Partway up a robot's upper arm, a cable leaves the arm's tube through a conduit fitting. The tube's wall is too thin to hold the fitting's thread, so a separate seat is needed on the outside.

- Tube: aluminium, 55 mm outside, 50 mm inside, with a 17 mm hole for the cable. Take the hole's centre on the tube's crest as datum.
- Threads in the tube: two M2.5, 16 mm each way from the datum along the tube.
- Fitting: M16 × 1.5, thread 6 mm long, hexagon 19 mm across flats, standing square to the tube.
- The conduit flexes with the elbow and may pull sideways with 50 N, 28 mm above the tube.
- The seat must not rock on the tube. Surroundings: dry rooms.
- One per arm; 40 arms a year.

The fitting needs 6 mm of thread and the tube offers 2.5 mm of wall, so the thread goes into a boss on a small plate. I mill both as one piece from 6061-T6 flat bar, and anodise it.

The underside is hollowed to the tube's 55 mm with a ball mill. With a plate 28 mm wide it hugs the tube to 14 mm on each side, so a pull across the tube could only turn it round the tube and lever it up over one edge, and the two screws stop both. A sideways pull of 50 N acts 55.5 mm from the tube's axis and the screws hold at 27.5 mm, so together they see 50 × 55.5 / 27.5 = 101 N of shear. That is 51 N more than the pull, and the plate's edge balances it by pressing on the tube. The edge lies 14 mm to the side and 23.7 mm above the tube's axis, so it also lifts the plate with 51 × 23.7 / 14 = 86 N, which the screws take as tension. Two M2.5 screws can carry both.

The plate is 44 mm long with round ends, and 3.5 mm thick at the crest. An M2.5 × 6 screw then fills the tube's whole 2.5 mm wall. The boss is 20 mm across and tops out 9.5 mm above the tube, so the 6 mm thread is fully held. The screw heads, at 16 mm from the centre, stay clear of the fitting's hexagon, whose corners reach 11 mm.

The part in build123d (millimetres):

```python
"""Saddle. Carries the conduit's fitting; x runs along the tube, whose crest is z = 0."""

from types import SimpleNamespace as Sizes
from build123d import *

UPPER_ARM = 280  # shoulder axis to elbow axis
METRIC = {  # ISO 261 pitch, tap drill, clearance hole; ISO 4762 head and key
    2.5: Sizes(pitch=0.45, core=2.05, clear=2.9, head=4.5, key=2),
    3: Sizes(pitch=0.5, core=2.5, clear=3.4, head=5.5, key=2.5),
    4: Sizes(pitch=0.7, core=3.3, clear=4.5, head=7, key=3),
    5: Sizes(pitch=0.8, core=4.2),
    12: Sizes(pitch=1.5, core=10.5),
    16: Sizes(pitch=1.5, core=14.5),
}
UPPER_CORNER = Sizes(d=80, front=40, part=28, end=39, room=68, stem_d=67, stem=43, pilot=54, pocket=46, cap_screw=0, screws=16)
ELBOW = Sizes(d=72, front=48, part=42.5, end=54, room=60, stem_d=67, stem=42, pilot=54, pocket=50, cap_screw=180)
UPPER_TUBE = Sizes(d=55, bore=50, flange=67, thick=6, pcd=61, m=3, screw=12, screws=8, long=UPPER_ARM - UPPER_CORNER.stem - ELBOW.stem)
SADDLE = Sizes(long=44, wide=28, crest=3.5, boss=20, boss_high=6, screws=32, at=118, hole=17)  # at: from the tube's lower face
UP, DOWN = (Align.CENTER, Align.CENTER, Align.MIN), (Align.CENTER, Align.CENTER, Align.MAX)


def on_top(z, points):
    return [Pos(x, y, z) for x, y in points]


def drilled(places, d, depth, through=True, lead=0):
    """lead: how far the metal may rise round the mouth, on a slant or in a hollow."""
    return Sizes(places=places, d=d, depth=depth, through=through, lead=lead, m=0, ream=0)


def tapped(places, m, thread, depth=None, lead=0):
    """Without a depth for the drill, the hole is tapped through."""
    return Sizes(places=places, d=METRIC[m].core, depth=depth or thread, through=not depth, lead=lead, m=m, thread=thread, ream=0)


def cut_holes(*patterns):
    """Holes in the part that is being built; threads are plain, at their major diameter."""
    for p in patterns:
        with Locations(*[place * Pos(0, 0, p.lead) for place in p.places]):
            Cylinder(p.d / 2, p.depth + p.lead, align=DOWN, mode=Mode.SUBTRACT)
            if p.m or p.ream:
                Cylinder((p.m or p.ream) / 2, p.thread + p.lead, align=DOWN, mode=Mode.SUBTRACT)


SADDLE_SCREWS = [(x * SADDLE.screws / 2, 0) for x in (-1, 1)]
SADDLE_TOP = SADDLE.crest + SADDLE.boss_high
SADDLE_HOLES = [tapped(on_top(SADDLE_TOP, [(0, 0)]), 16, SADDLE_TOP + 2), drilled(on_top(SADDLE.crest, SADDLE_SCREWS), METRIC[2.5].clear, SADDLE.crest + 0.5)]

with BuildPart() as saddle:
    with BuildSketch(Plane.XY.offset(SADDLE.crest)):
        SlotOverall(SADDLE.long, SADDLE.wide)
    extrude(amount=-SADDLE.wide / 2)
    Cylinder(SADDLE.boss / 2, SADDLE_TOP, align=UP)
    with Locations((0, 0, -UPPER_TUBE.d / 2)):
        Cylinder(UPPER_TUBE.d / 2, SADDLE.long + 2, rotation=(0, 90, 0), mode=Mode.SUBTRACT)
    cut_holes(*SADDLE_HOLES)

result = saddle.part
```
